A 20 kg inkjet printer stands on this part, above a tunnel at the end of a machine. The datum is midway between two level rails that run left to right, 600 mm apart between centres, with T-slots for M8 on top. They reach from 290 mm left, where the machine's wall stands, to 330 mm right. The printer's four feet, 30 mm wide with M8 threads, form a rectangle of 340 x 250 mm, whose centre is 20 mm right and 75 mm to the rear. Its screen overhangs them to the front, so its weight acts midway between the rails. Its leads, 20 and 8 mm thick, rise beside the wall at 249 mm left, 160 and 185 mm to the rear. People may touch the edges. Fifteen are wanted a year.

A flat plate is enough, since the rails give the stiffness along its length. I cut it from 5 mm aluminium 5052, 560 x 630 mm, break its edges on the mill and anodise it. It weighs 4.7 kg and stays 10 mm clear of the wall.

Across the 600 mm span the front feet put down 160 N and the rear ones 40 N. The plate then sees 28 Nm, or 28,000 / 2,333 mm³ = 12 MPa, and sags about 2.2 mm, its own weight included. A printer doesn't mind that.

Four 9 mm holes, 510 x 600 mm apart, lie over the slots, and four more match the feet, screwed from below. A notch in the left edge, 45 mm deep and 60 mm wide with rounded corners, lets both leads pass.

The part in build123d (millimetres):

```python
"""Shelf."""

from build123d import *

CENTRE = [(0, 0)]
CUT = Mode.SUBTRACT
CLEAR = {3: 3.4, 4: 4.5, 5: 5.5, 6: 6.6, 8: 9, 10: 11, 12: 13.5}


def grid(us, vs):
    return [(u, v) for u in us for v in vs]


def corners(du, dv, u=0, v=0):
    return grid((u - du / 2, u + du / 2), (v - dv / 2, v + dv / 2))


def plane_of(axis, a, b):
    return {"Z": Plane.XY.offset(min(a, b)), "X": Plane.YZ.offset(min(a, b)), "Y": Plane.XZ.offset(-max(a, b))}[axis]


def slab(outline, a, b, axis="Z", r=0, mode=Mode.ADD):
    """Extrudes an outline, with corners of radius r."""
    plane = plane_of(axis, a, b)
    with BuildSketch(plane) as sketch:
        Polygon(*outline, align=None)
        if r:
            fillet(sketch.vertices(), r)
    extrude(sketch.sketch, abs(b - a), dir=plane.z_dir, mode=mode)


def rect(u0, u1, v0, v1):
    return [(u0, v0), (u1, v0), (u1, v1), (u0, v1)]


def square(du, dv, u=0, v=0):
    return rect(u - du / 2, u + du / 2, v - dv / 2, v + dv / 2)


def boss(d, a, b, points=CENTRE, axis="Z", mode=Mode.ADD):
    with BuildSketch(plane_of(axis, a, b)) as sketch:
        with Locations(*points):
            Circle(d / 2)
    extrude(sketch.sketch, abs(b - a), mode=mode)


def drill(d, a, b, points=CENTRE, axis="Z"):
    boss(d, a, b, points, axis, CUT)


HALF = 20
DEPTH = 2500
SIDE_Y = (HALF, 620, 1220, DEPTH - HALF)
SHELF_SIZE = (560, 630)
SHELF_T = 5
SHELF_HOLES, PRINTER_FEET = corners(510, SIDE_Y[1] - SIDE_Y[0]), corners(340, 250, 20, 75)

with BuildPart() as part:
    slab(square(*SHELF_SIZE), 0, SHELF_T, r=5)
    drill(CLEAR[8], 0, SHELF_T, SHELF_HOLES + PRINTER_FEET)
    slab(square(90, 60, -SHELF_SIZE[0] / 2, 170), 0, SHELF_T, r=10, mode=CUT)  # the printer's leads pass here

result = part.part
```
